- One of four upright legs in the stand of a sack-stacking robot.
- Heights are from the floor, distances from the stand's vertical axis.
- Below: a foot plate, 190 mm square, with its top at 15 mm.
- Above: the top plate's underside at 377 mm. The plate's edges are 320 mm out both ways. M20 threads come through it at (238, 183) and (183, 238) mm; the leg and its joints must stay clear of them.
- Sideways: cross tubes, 70 mm square, butt against the leg's two inner faces, 212 mm out. They are centred 110 and 290 mm up and on the leg's width.
- Worst load, when the arm hits a stop: about 20 kN up or down, 6 kN sideways.
- Dusty hall, indoors.
- 800 a year.

The leg spans 15 to 377 mm, so it is 362 mm long. Square tube gives flat faces for the cross tubes and needs only two saw cuts, so weldable S235 stock is enough.

The width comes from the top plate. With the inner face at 212 mm, a 100 mm tube ends at 312 mm. That leaves 8 mm of plate outside for a fillet weld, and 19 mm between the tube and the nearest M20 thread.

The wall is 6 mm. The section is about 2,180 mm², so 20 kN gives 9 MPa. The 6 kN sideways bends the leg: even if it stood free over its full 362 mm, without the cross tubes, that is 2.17 kN m on a section modulus of about 63,300 mm³, or 34 MPa. Together they make 43 MPa, and S235 yields at 235 MPa. Strength is no issue, and the wall is thick enough for ordinary fillets.

Welding closes both ends, and trapped air would blow through the last seam. A 5 mm vent hole lies 40 mm above the lower end, under the lower cross tube, which starts at 60 mm.

The model, in CadQuery:

```python
"""Leg, upright along Z. The origin is the middle of its lower end, 15 mm above the floor and 262 mm out both ways from the stand's axis."""

import cadquery as cq

DECK = 400  # mounting face above the floor, low enough for the first layer of a pallet on the floor

TABLE_T = 23
LEG = (100, 6, 10)
SOLE_T = 15
LEG_LONG = DECK - TABLE_T - SOLE_T

across, wall, r = LEG
bore = (
    cq.Workplane("XY")
    .rect(across - 2 * wall, across - 2 * wall)
    .extrude(LEG_LONG)
    .edges("|Z")
    .fillet(r - wall)
)
vent = cq.Workplane("XZ", origin=(0, -across / 2, 40)).circle(5 / 2).extrude(-wall)
tube = (
    cq.Workplane("XY")
    .rect(across, across)
    .extrude(LEG_LONG)
    .edges("|Z")
    .fillet(r)
    .cut(bore)
    .cut(vent)
)

result = tube
```
